The carriage in a vacuum gate valve is pushed by a link made in two halves that screw together. Design the half at the carriage. All distances are from the carriage pin's centre.

- The 3.96 mm pin stands up from a flat pad, and a clip on it leaves 4.2 mm above the pad. The pad reaches 5.4 mm ahead of the pin.
- A block taller than this part stands 5.1 mm behind the pin, its face square to the carriage's travel. The link swings from 24° on one side of the travel to 50° on the other.
- The other half has an M4 threaded hole 8 mm deep, its mouth 15 mm from the pin. A 1.5 mm cross hole just beyond the thread vents it to the vacuum. A 2.2 mm nut locks the joint and must back off for adjustment.
- Compression along the link: 516 N.
- Vacuum of 10⁻⁹ mbar; bake-out at 150 °C.
- Quantity: 300 a year.

The block behind the pin decides the shape of the eye. The eye is 8 mm wide and ends 4 mm behind the pin. With square corners it would reach √(4² + 4²) = 5.7 mm and strike the block, 5.1 mm away, as the link swings. Chamfers of 1.8 mm bring that down to 4.6 mm and leave 0.5 mm clear.

The part is turned from 8 mm bar of 304 stainless, with the eye milled to 4 mm thick and reamed. The shank is 4 mm across too, so eye and shank both pass over the pad within the 4.2 mm allowed.

The shank ends 20.5 mm from the pin, which puts 5.5 mm of it in the other half and leaves 2.5 mm of that hole for shortening the link. The M4 thread is 11 mm long: 5.5 mm engaged, 2.2 mm under the nut, and 3.3 mm for backing the nut off.

The thread is the thinnest section: 516/8.78 = 59 MPa.

The part in OpenSCAD (millimetres):

```openscad
// Rod end.

$fn = 96;

SIDES = [1, -1];
EDGE = 0.5;
LINK_T = 4;
LINK_W = 8;
PIN_D = 4;
ROD_THREAD = 4;
ROD_SHOULDER = 4.5;
ROD_L = 20.5;
EYE_CHAMFER = 1.8;

// A round bar with a flatted eye at the origin, turned down to d from the shoulder on.
module eye_bar(shoulder, d, length) {
    difference() {
        // Half the section of the bar, from (radius, height) corners.
        rotate_extrude()
            polygon([
                [0, -LINK_W / 2],
                [LINK_W / 2 - EYE_CHAMFER, -LINK_W / 2],
                [LINK_W / 2, -LINK_W / 2 + EYE_CHAMFER],
                [LINK_W / 2, shoulder],
                [d / 2, shoulder],
                [d / 2, length - EDGE],
                [d / 2 - EDGE, length],
                [0, length]
            ]);

        // Flats of the eye
        for (s = SIDES)
            translate([0, s * LINK_T, shoulder + EDGE - length / 2])
                cube([LINK_W, LINK_T, length], center = true);

        // Pin hole
        rotate([90, 0, 0])
            cylinder(d = PIN_D, h = 2 * LINK_W, center = true);
    }
}

eye_bar(ROD_SHOULDER, ROD_THREAD, ROD_L);
```
